A drone's outer wing is skinned in two lengths that butt together part-way out. A rib under the joint holds both skins to one shape and carries twist across it.

Origin: the leading edge on the chord plane, at the joint.

- Skins: 0.5 mm thick, above and below, meeting over the middle of the rib's thickness
- Section here: chord 570 mm, greatest depth about 70 mm, rear half flat and closing at about 8° above and 4° below
- A 50 mm carbon tube passes through, 150 mm aft and 10 mm up
- A 4 mm servo lead crosses 277 mm aft and 10 mm up
- Twist across the joint: about 55 N m with full aileron at top speed
- Foam cores lie against both faces
- 70 °C in the sun
- Make 80 a year, as light as practical

The skins meet over the rib, so its thickness is really the width of two glue lands. With 6 mm plywood each skin gets 2.9 mm. The twist makes a shear flow of about 1 N/mm round the section, or 0.36 MPa in the glue. A 4 mm rib would leave 1.9 mm, too little for a seam that is laid by hand.

Plywood is laser-cut to the section, 0.6 mm inside the outer surface, and varnished. The tube's hole is 50.2 mm. The outline stops where the rib is 4 mm deep, since a knife-edge of wood would split.

Little load crosses the middle of the rib, so two long slots lighten it. One lies ahead of the tube. The other runs from 190 to 350 mm aft and is 32 mm high; the servo lead passes through it with room to spare.

CAD program (build123d, mm):

```python
"""Splice rib, drawn flat: x aft from a point 260 behind the leading edge, y up from the chord plane, z along the span with the joint at z = 3."""

import math
from build123d import *

BOND = 0.1  # bond line between a shell and what is glued into it
SLIP = 0.2  # play of a tube or tab in a cut hole
PLY = 6
BOOM_X = 1117
BOOM_Z = 678
BOOM_HALF = 55
WING_Z, WING_LE, ROOT_CHORD, TIP_CHORD, SKIN, ROOT_GAP = 668, -260, 670, 425, 0.5, 0.3
ROOT_X = BOOM_X + BOOM_HALF + ROOT_GAP
SPLICE_X = 2000
TIP_X = 3200
UPPER, LOWER, EDGE = 8, 4, SKIN + BOND  # angles of the flat rear faces; half the thickness of a trailing edge
SWEEP = math.degrees(math.atan((ROOT_CHORD - TIP_CHORD) / (TIP_X - ROOT_X)))
SPAR_Y, REAR_SPAR_Y, SPAR_Z = -110, 165, BOOM_Z - WING_Z  # the tube, a rear tube that ends short of this rib, and the height of both
JOINER = (50, 44)
OUTER_RIBS = (1560, SPLICE_X - PLY / 2)


def cos(degrees):
    return math.cos(math.radians(degrees))


def tan(degrees):
    return math.tan(math.radians(degrees))


def spline(points):
    return Edge.make_spline([Vector(p) for p in points], parameters=[float(k) for k in range(len(points))])


def lines(*points):
    return [Edge.make_line(a, b) for a, b in zip(points, points[1:])]


def foil(chord, slope, flat, wall=0, count=16):
    """One side of an aerofoil, wall inside the skin: (y, height) from the nose to where its flat rear face begins."""
    run, high = chord - flat, EDGE + flat * slope
    back = 0.38 * min(run, flat)
    guides = [Vector(p) for p in ((0, 0), (0, 0.42 * high + 0.08 * back), (0.22 * run, 1.1 * high), (run - back, high + back * slope), (run, high))]
    points = []
    for k in range(count + 1):
        t, level = k / count, guides
        while len(level) > 2:
            level = [a + (b - a) * t for a, b in zip(level, level[1:])]
        way = level[1] - level[0]
        p = level[0] + way * t + Vector(way.Y, -way.X).normalized() * wall
        points.append((p.X, p.Y))
    return points


def flat_height(chord, slope, y, wall=0):
    return EDGE + (chord - y) * slope - wall * math.hypot(1, slope)


def full_section(plane, chord, slopes, flat, wall=0, cut=None):
    """Both sides; a rib or a room ends at cut, or where it has become 4 thick."""
    cut = cut or (chord - (2 * (wall - EDGE) + 4) / sum(slopes) if wall else chord)
    top, bottom = ([plane.from_local_coords((y, side * h)) for y, h in (*foil(chord, slope, flat, wall), (cut, flat_height(chord, slope, cut, wall)))] for side, slope in zip((1, -1), slopes))
    return Wire([spline(top[:-1]), *lines(top[-2], top[-1], bottom[-1], bottom[-2]), spline(bottom[-2::-1])])


def rib_outline(nose, chord, slopes, flat, cut=None, rim=0, skin=SKIN):
    """What fits inside the skins and their bond lines; a rim would set it further in."""
    return Face(full_section(Plane(origin=(nose, 0, 0)), chord, slopes, flat, skin + BOND + rim, cut and cut - nose - rim))


def wing_chord(x):
    return ROOT_CHORD - max(x - ROOT_X, 0) * tan(SWEEP)


def wing_slopes(x):
    return [tan(angle) * (cos(SWEEP) if x > BOOM_X else 1) for angle in (UPPER, LOWER)]


def cut_circles(places, d):
    """Round holes, as faces to cut from a sketch."""
    return [Face(Wire.make_circle(d / 2)).moved(Pos(*p)) for p in places]


def cut_window(x0, x1, y0, y1, r=0):
    face = Face(Wire.make_polygon([(x0, y0), (x1, y0), (x1, y1), (x0, y1)]))
    return face.fillet_2d(r, face.vertices()) if r else face


def make_plate(outline, cuts, thick):
    with BuildPart() as plate:
        with BuildSketch():
            add(outline)
            for cut in cuts:
                add(cut, mode=Mode.SUBTRACT)
        extrude(amount=thick, dir=(0, 0, 1))
    return plate.part


def slot_between(y0, y1, z, high):
    return cut_window(y0, y1, z - high / 2, z + high / 2, high / 2 - 1)


x = OUTER_RIBS[1] + PLY
spars = JOINER[:1]
cuts = [slot_between(-225, -150, 9, 30), slot_between(-70, 90, 10, 32)]
thick = PLY

holes = [hole for y, d in zip((SPAR_Y, REAR_SPAR_Y), spars) for hole in cut_circles([(y, SPAR_Z)], d + SLIP)]

result = make_plate(rib_outline(WING_LE, wing_chord(x), wing_slopes(x), wing_chord(x) / 2), holes + cuts, thick)
```
